A drone hangs inside a rolling cage on a carbon tube. At each end of the tube, this part carries the cage's bearing.

- Tube: 6 mm outside, 4 mm bore. Datum: its end face.
- Ball bearing: 5 mm bore with 0.15 mm chamfers, 5 mm wide. Its inner ring stands still, starts 5 mm beyond the datum, and must be clamped endwise. It comes off with a hand tool for repairs.
- The ring's outside is 6.9 mm; nothing that stands still may touch the outer ring, which begins at 7.3 mm.
- The cage's hub turns round the tube with a 7 mm bore.
- Loads: 350 N along the axis toward the tube in a knock, and 60 N across it at the bearing in a hard landing.
- Yearly need: 80.

With a 5 mm bearing and a 4 mm tube there is little metal to work with, so I turn this from 7075-T6.

A spigot of 3.8 x 18 mm is bonded into the tube with 0.1 mm of glue all round. Its root takes 60 N x 7.5 mm = 450 N mm, or 84 MPa. A 6 mm body, 5 mm long, butts on the tube's end. Its shoulder stops the inner ring; outside the ring's chamfer, the knock presses on it with 350/6.2 = 56 MPa.

The journal is 4.99 mm, so the ring slides on by hand. It is 4.8 mm long, 0.2 mm less than the ring, so that a screw and washer clamp the ring and not the journal. The M3 thread for that screw is 6.5 mm deep, and its drilled hole stops 1 mm short of the spigot, which stays solid.

Journal, shoulder and thread are cut in one chucking, to run true.

CAD program (CadQuery, mm):

```python
"""Shaft end. It stands on its spigot's tip at z = 0; the tube's end face, the datum, lies at z = 18, and the bearing above it."""

import cadquery as cq

JOURNAL_D = 4.99
LEAD_IN = 0.3
ROD_D = 6
END_BODY_L, JOURNAL_L = 5, 4.8
SPIGOT_D, SPIGOT_L = 3.8, 18  # bonded into the tube
END_TAP, END_DRILL = 6.5, 8
END_L = SPIGOT_L + END_BODY_L + JOURNAL_L

end = (
    cq.Workplane("XY")
    .circle(SPIGOT_D / 2).extrude(SPIGOT_L)  # for the 6 x 4 carbon tube
    .faces(">Z").workplane()
    .circle(ROD_D / 2).extrude(END_BODY_L)
    .faces(">Z").workplane()
    .circle(JOURNAL_D / 2).extrude(JOURNAL_L)  # journal for the 685 bearing
    .faces("<Z or >Z").edges().chamfer(LEAD_IN)
)

tapped_hole = (
    cq.Workplane("XZ")
    .polyline([
        (0, END_L),
        (0, END_L - END_DRILL - 0.75),
        (1.25, END_L - END_DRILL),
        (1.25, END_L - END_TAP),
        (1.5, END_L - END_TAP),
        (1.5, END_L),
    ])  # M3
    .close()
    .revolve(360, (0, 0, 0), (0, 1, 0))
)

result = end.cut(tapped_hole)
```
